Design the middle section of a small servo's three-part case, 40 × 20 mm and 17.2 mm deep, clamped between two covers by four 2 mm screws on a 35.2 × 15.2 mm rectangle; 60,000 a year, used indoors. From the output axis (x = 0, 10 mm from one end) and the gear-side seam (z = 0, plus outward) it holds a 10 × 3 mm bearing at z -4.4 to -1.4 loaded with up to 150 N, a 4 mm pin bush at x 10.75, z -3.25 to -1.05, and a 2 mm pin at x 19.75 from z 1.7 up, whose hollow gear turns with a 7.4 mm bore below z 4.3. It also carries a 17 mm motor at x 18.4, face at z -4.1, with screws at y ±5.5 and a 3.15 mm pinion reaching z 0.1 that drives a 13.3 mm wheel about x 10.75, a 12 mm potentiometer on the output axis with screws at (5.7, ±5.7), a circuit board whose top lies at z -22.8, and a label on one broad side.

The far pin stands almost over the motor's pinion, so it can't reach a flat floor. A 6.6 mm hood rises from the gear deck instead, 0.4 mm clear of the hollow gear. Its roof starts at z 0.4, which leaves 1.3 mm under the pin, and it is cut back on one side so that the pinion meets its wheel.

Glass-filled nylon, PA6-GF30, is injection moulded, because deck, hood and seats then come in one shot. The deck is 1.5 mm thick. The bearing sits in the deck's plane, tied to the pin's boss, and eight ribs standing in to 9.9 mm crush onto its 10 mm ring to absorb moulding scatter.

A lip 1 mm high locates the gear cover. Four posts run 5.6 mm past the rear seam, where they locate the rear cover and stop the board. The screw ways taper from both seams, so that pins from both mould halves can draw. A slide forms the label's shallow field.

CAD program (build123d, mm):

```python
"""Middle body."""

from math import copysign, isclose, radians, tan
from build123d import *

CASE_L, CASE_W, AXIS_TO_END = 40, 20, 10
BODY_H = 17.2
CORNER_R, SEAM_BREAK = 1.2, 0.15
WALL, END_WALL, DRAFT, NOOK_R, FLOOR_R = 1.2, 1.5, 0.6, 0.6, 0.4
CASE_MID = CASE_L / 2 - AXIS_TO_END
REAR_SEAM = -BODY_H
SCREW_INSET = 2.4
SCREW_DX, SCREW_DY = CASE_L / 2 - SCREW_INSET, CASE_W / 2 - SCREW_INSET
CASE_SCREWS = [(CASE_MID + i * SCREW_DX, j * SCREW_DY) for i in (-1, 1) for j in (-1, 1)]
COLUMN_R = 2.0
PILOT_2 = 1.6
MOUTH = 0.3
CHANNEL_D, CHANNEL_WAIST, CORE_DRAFT = 2.5, REAR_SEAM / 2, 0.5  # the case screws' ways are 2.3 at their narrowest
LABEL_L, LABEL_W, LABEL_R, LABEL_DEPTH = 30.5, 12.5, 1.0, 0.15
LIP_PLAY, LIP_W, LIP_H = 0.05, 0.85, 1.0  # lip that locates the gear cover
RIB_W = 0.7
POST_L, POST_W = 1.6, 1.4  # posts that locate the rear cover and that the board lies on
DECK_TOP = -1.2
DECK_UNDER = DECK_TOP - END_WALL
STAGES = [(0.3, 8, 43), (0.3, 11, 49), (0.4, 10, 35), (0.5, 10, 33)]  # no hob is finer than module 0.3
SHIFT = 0.4
CENTRES = [m * (p + w) / 2 for m, p, w in STAGES]
CENTRE_PIN_X = CENTRES[3]
FAR_PIN_X = CENTRE_PIN_X + CENTRES[2]
MOTOR_X = CENTRE_PIN_X + CENTRES[0]
PIN_D = 2
PIN_SEAT = 2.01
FLOAT = 0.1
PINION_Z = {0: (-1.9, 0.1), 1: (-0.95, 2.2), 2: (4.25, 9.7), 3: (2.3, 9.5)}  # 0 is the motor's
BUSH_L = 2.2
BUSH_SEAT = 4.0
PIN_BOSS_D = 6.6
LOWER_BUSH_Z = PINION_Z[1][0] - FLOAT - BUSH_L
HOOD_D, HOOD_ROOF, FAR_PIN_Z = 6.6, 0.4, 1.7  # the hood carries the far pin over the motor pinion
HOOD_TOP = PINION_Z[2][0] - FLOAT
BEARING_D = 10
LOWER_BEARING_Z = -4.4
RELIEF_D = 9.0
RELIEF_H = 0.3
SEAT_D, SEAT_BOSS_D, SEAT_UNDER = 10.1, 13, LOWER_BEARING_Z - RELIEF_H - WALL
CRUSH_RIBS, CRUSH_D, CRUSH_TIGHT = 8, 0.8, 0.1  # ribs that take up a moulded seat's scatter
MOTOR_D = 17
MOTOR_FACE = -4.1
MOTOR_HOLE = 4.2
MOTOR_SCREW_Y = 5.5
POT_H = 4.9
POT_EAR_T = 1.0
POT_PILOT = 4.5
POT_FACE = SEAT_UNDER - 0.1
POT_BACK = POT_FACE - POT_H
POT_SCREWS = [(5.7, -5.7), (5.7, 5.7)]
BOARD_TOP = -22.8


def level(z):
    return Plane.XY.offset(z)


def tip_d(module, teeth, shift):
    return module * (teeth + 2 + 2 * shift)


def case_outline():
    with BuildSketch() as outline:
        with Locations((CASE_MID, 0)):
            RectangleRounded(CASE_L, CASE_W, CORNER_R)
    return outline.sketch


def corners(r, reach):
    """The case's four corners, each rounded by r about its screw and running reach past it."""
    with BuildSketch() as blocks:
        with Locations((CASE_MID, 0)):
            with GridLocations(2 * SCREW_DX + reach - r, 2 * SCREW_DY + reach - r, 2, 2):
                Rectangle(reach + r, reach + r)
        fillet([v for v in blocks.vertices() if abs(v.X - CASE_MID) < SCREW_DX and abs(v.Y) < SCREW_DY], r)
    return blocks.sketch


def room(inset=0.0):
    """What lies inside the walls and the screw columns."""
    columns, half_l, half_w = corners(COLUMN_R + inset, SCREW_INSET), CASE_L / 2 - WALL - inset, CASE_W / 2 - WALL - inset
    with BuildSketch() as inside:
        with Locations((CASE_MID, 0)):
            Rectangle(2 * half_l, 2 * half_w)
        add(columns, mode=Mode.SUBTRACT)
        fillet([v for v in inside.vertices() if isclose(abs(v.X - CASE_MID), half_l) or isclose(abs(v.Y), half_w)], max(NOOK_R - inset, 0.2))
    return inside.sketch


def hollow(z0, z1):
    """The room from its mouth at z0 to its floor at z1, drafted, with the floor's edge rounded."""
    with BuildPart() as cavity:
        extrude(level(z0) * room(), z1 - z0)
        draft(cavity.faces().filter_by(Plane.XY, reverse=True), level(z0), DRAFT if z1 > z0 else -DRAFT)
        fillet(cavity.edges().group_by(Axis.Z)[-1 if z1 > z0 else 0], FLOOR_R)
    return cavity.part


def lugs(places, r, web):
    """Screw bosses, each joined to the nearest wall by a web of that width."""
    with BuildSketch() as bosses:
        for x, y in places:
            turn, reach = (0, CASE_L - AXIS_TO_END - x) if abs(y) < 1 else (90 if y > 0 else -90, CASE_W / 2 - abs(y))
            with Locations(Location((x, y), turn)):
                Circle(r)
                Rectangle(reach - WALL / 2, web, align=(Align.MIN, Align.CENTER))
    return bosses.sketch


def posts(into_wall):
    """Four pads, each in the nook between a long wall and a screw column."""
    x = SCREW_DX - COLUMN_R - LIP_PLAY - (POST_L - into_wall) / 2
    y = CASE_W / 2 - WALL - LIP_PLAY - (POST_W - into_wall) / 2
    with BuildSketch() as pads:
        with Locations((CASE_MID, 0)):
            with GridLocations(2 * x, 2 * y, 2, 2):
                RectangleRounded(POST_L + into_wall, POST_W + into_wall, NOOK_R - into_wall)
    return pads.sketch


def circles(places, d):
    with BuildSketch() as rounds:
        with Locations(*places):
            Circle(d / 2)
    return rounds.sketch


def half_section(points):
    """A turned piece's section from (diameter, z) points."""
    with BuildSketch(Plane.XZ) as section:
        with BuildLine():
            Polyline([(d / 2, z) for d, z in points], close=True)
        make_face()
    return section.sketch


def bearing_seat():
    with BuildSketch() as seat:
        Circle(SEAT_D / 2)
        with PolarLocations((BEARING_D - CRUSH_TIGHT + CRUSH_D) / 2, CRUSH_RIBS, 180 / CRUSH_RIBS):
            Circle(CRUSH_D / 2, mode=Mode.SUBTRACT)
    return seat.sketch


def pilots(places, z, depth):
    """Holes for the 2 mm thread-forming screws, from a lead-in at z, drafted about their middle; a negative depth runs down."""
    throat, taper = z + copysign(MOUTH, depth), abs(depth) * tan(radians(CORE_DRAFT))
    section = half_section([(0, z), (PILOT_2 + 2 * MOUTH, z), (PILOT_2 + taper, throat), (PILOT_2 - taper, z + depth), (0, z + depth)])
    with BuildPart() as hole:
        revolve(section, Axis.Z)
    return [Pos(*place) * hole.part for place in places]


AXIS, CENTRE_PIN, FAR_PIN, MOTOR = [(0, 0)], [(CENTRE_PIN_X, 0)], [(FAR_PIN_X, 0)], [(MOTOR_X, 0)]
MOTOR_SCREWS = [(MOTOR_X, -MOTOR_SCREW_Y), (MOTOR_X, MOTOR_SCREW_Y)]


def label_field():
    """The shallow field for the label, in the broad face."""
    with BuildPart() as field:
        with BuildSketch(Plane.XZ.offset(-(CASE_W - BODY_H * tan(radians(DRAFT))) / 2 + LABEL_DEPTH)):
            with Locations((CASE_MID, -BODY_H / 2)):
                RectangleRounded(LABEL_L, LABEL_W, LABEL_R)
        extrude(amount=-1)
    return field.part


def middle_body_outside():
    """The middle body as one solid, before it is hollowed."""
    with BuildPart() as body:
        extrude(level(REAR_SEAM) * case_outline(), BODY_H, taper=DRAFT)
        chamfer(body.edges().group_by(Axis.Z)[0], SEAM_BREAK)
    return body.part


wheel_room = tip_d(STAGES[0][0], STAGES[0][2], -SHIFT) + 0.4
with BuildPart() as body:
    add(middle_body_outside())
    add(label_field(), mode=Mode.SUBTRACT)
    # Gear deck inside its lip
    extrude(room(LIP_PLAY), LIP_H)
    chamfer(body.edges().group_by(Axis.Z)[-1], 0.2)
    extrude(level(DECK_TOP) * room(LIP_PLAY + LIP_W), LIP_H - DECK_TOP, mode=Mode.SUBTRACT)
    add(hollow(REAR_SEAM, DECK_UNDER), mode=Mode.SUBTRACT)
    # Ribs that run on as posts into the rear cover
    extrude(level(REAR_SEAM) * posts(0.4), DECK_UNDER - REAR_SEAM, taper=-DRAFT)
    extrude(level(REAR_SEAM) * posts(0), BOARD_TOP - REAR_SEAM, taper=DRAFT)
    # Motor seat and cradle
    with BuildSketch(level(DECK_UNDER)):
        with Locations(*MOTOR):
            RectangleRounded(MOTOR_HOLE + 2 * WALL, 2 * (MOTOR_SCREW_Y + COLUMN_R), COLUMN_R)
        with Locations(*CENTRE_PIN):
            Circle(PIN_BOSS_D / 2)
    extrude(amount=MOTOR_FACE - DECK_UNDER)
    with BuildSketch(level(DECK_UNDER)):
        with Locations(*MOTOR):
            Circle(MOTOR_D / 2 + 1.2)
            with Locations((-5, 0)):
                Rectangle(1.2, CASE_W - 1.5 * WALL)
            with Locations((-4.4, 0)):
                Rectangle(CASE_L, CASE_L, align=(Align.MIN, Align.CENTER), mode=Mode.SUBTRACT)
            Circle(MOTOR_D / 2 + 0.05, mode=Mode.SUBTRACT)
    extrude(amount=-7, taper=DRAFT)
    # Hood over the motor pinion, cut back for wheel 1
    extrude(level(DECK_TOP) * circles(FAR_PIN, HOOD_D), HOOD_TOP - DECK_TOP, taper=1)
    extrude(level(DECK_TOP) * circles(CENTRE_PIN, wheel_room), HOOD_TOP - DECK_TOP, taper=-DRAFT, mode=Mode.SUBTRACT)
    extrude(level(MOTOR_FACE) * circles(MOTOR, MOTOR_HOLE), HOOD_ROOF - MOTOR_FACE, taper=DRAFT, mode=Mode.SUBTRACT)
    extrude(level(MOTOR_FACE) * circles(MOTOR, MOTOR_HOLE + 0.6), 0.35, taper=45, mode=Mode.SUBTRACT)
    extrude(level(FAR_PIN_Z) * circles(FAR_PIN, PIN_SEAT), HOOD_TOP, mode=Mode.SUBTRACT)
    extrude(level(HOOD_TOP) * circles(FAR_PIN, PIN_D + 0.3), -0.2, taper=45, mode=Mode.SUBTRACT)
    extrude(level(MOTOR_FACE) * circles(MOTOR_SCREWS, 1.8), DECK_TOP - MOTOR_FACE, mode=Mode.SUBTRACT)
    extrude(level(LOWER_BUSH_Z) * circles(CENTRE_PIN, BUSH_SEAT), BUSH_L, mode=Mode.SUBTRACT)
    extrude(level(DECK_TOP) * circles(CENTRE_PIN, BUSH_SEAT + 0.6), -0.35, taper=45, mode=Mode.SUBTRACT)
    # The lower bearing's seat, in the plane of the deck and tied to the pin's boss; its floor centres the potentiometer
    extrude(level(DECK_UNDER) * circles(AXIS, SEAT_BOSS_D), SEAT_UNDER - DECK_UNDER, taper=2)
    with BuildSketch(level(DECK_UNDER)):
        Rectangle(CENTRE_PIN_X - BUSH_SEAT / 2 - 0.5, BUSH_SEAT, align=(Align.MIN, Align.CENTER))
    extrude(amount=MOTOR_FACE - DECK_UNDER)
    extrude(level(DECK_UNDER) * lugs(POT_SCREWS, COLUMN_R, RIB_W), POT_BACK + POT_EAR_T - DECK_UNDER, taper=DRAFT)
    add(pilots(POT_SCREWS, POT_BACK + POT_EAR_T, 5), mode=Mode.SUBTRACT)
    extrude(level(LOWER_BEARING_Z) * bearing_seat(), DECK_TOP - LOWER_BEARING_Z, mode=Mode.SUBTRACT)
    extrude(level(DECK_TOP) * circles(AXIS, BEARING_D + 0.6), -0.4, taper=45, mode=Mode.SUBTRACT)
    extrude(level(LOWER_BEARING_Z) * circles(AXIS, RELIEF_D), -RELIEF_H, mode=Mode.SUBTRACT)
    extrude(level(SEAT_UNDER) * circles(AXIS, POT_PILOT + 0.05), WALL, mode=Mode.SUBTRACT)
    extrude(level(SEAT_UNDER) * circles(AXIS, POT_PILOT + 0.65), 0.35, taper=45, mode=Mode.SUBTRACT)
    # The case screws' ways, drafted from both seams
    for z in (0, REAR_SEAM):
        extrude(level(z) * circles(CASE_SCREWS, CHANNEL_D), CHANNEL_WAIST - z, taper=CORE_DRAFT, mode=Mode.SUBTRACT)
    extrude(circles(CASE_SCREWS, CHANNEL_D + MOUTH), -MOUTH, taper=30, mode=Mode.SUBTRACT)

result = body.part
```
